A fitter setting up a robot jogs the wrist until a fixed pointer on the forearm faces a mark on the wrist. The motor's encoder then finds the exact angle, so the pointer need only be right within 2.8 mm at its tip.

- Datum: midway between two M4 threads at y ±7 on a flat seat; x toward the wrist; mm.
- The seat runs from x −10, where a step rises, to x 11.
- The wrist carries a pad whose edge is at x 73 and whose mark is at x 83. Its top lies 3 below the seat's plane, and it turns past.
- The pointer must not touch the pad and must survive a knock by hand.
- Oil mist; 400 a year.

A flat piece does the job, because the seat already lies 3 mm above the pad. It is laser-cut from 3 mm S355, tumbled to take off sharp edges, and zinc-plated.

The foot is 26 mm wide and starts at x −7, clear of the step. From x 8 the sides taper to a blunt end 10 mm wide at x 70. A wide root keeps the 59 mm overhang stiff, and a blunt end does not cut hands. The end stops 3 mm short of the pad, close enough to sight across to the mark.

The two holes are 4.3 mm for M4 screws, not the usual 4.5. A screw's thread may measure only 3.84 mm, which in 4.5 mm holes leaves 0.33 mm of play each way. That can swing the tip by 70 × 0.33 / 7 = 3.3 mm, and misses the 2.8 mm allowed by 0.5. In 4.3 mm holes the play is 0.23 mm, and swing and shift together stay within 2.3 + 0.23 = 2.5 mm. No dowel is needed.

CAD program (OpenSCAD, mm):

```openscad
// Zero pointer. The brief's datum lies at x = 654, y = 0 here; the piece is symmetric, so either face may lie on the seat.

$fn = 96;
eps = 0.01;

POINTER_HOLE_D = 4.3;  // a close fit for M4, for the screws' play swings the tip ten times as far

// An outline that is symmetric about its first axis, from its upper half.
function mirrored(half) = concat(
    [for (p = half) [p[0], -p[1]]],
    [for (i = [len(half) - 1 : -1 : 0]) half[i]]
);

ROLL_FACE_X = 724;
POINTER_SCREWS = [[654, -7], [654, 7]];
thickness = 3;

corners = mirrored([
    [POINTER_SCREWS[0][0] - 7, 13],
    [POINTER_SCREWS[0][0] + 8, 13],
    [ROLL_FACE_X, 5]
]);

module zero_pointer() {
    difference() {
        linear_extrude(height = thickness)
            polygon(corners);
        for (spot = POINTER_SCREWS)
            translate([spot[0], spot[1], -eps])
                cylinder(d = POINTER_HOLE_D, h = thickness + 2 * eps);
    }
}

zero_pointer();
```
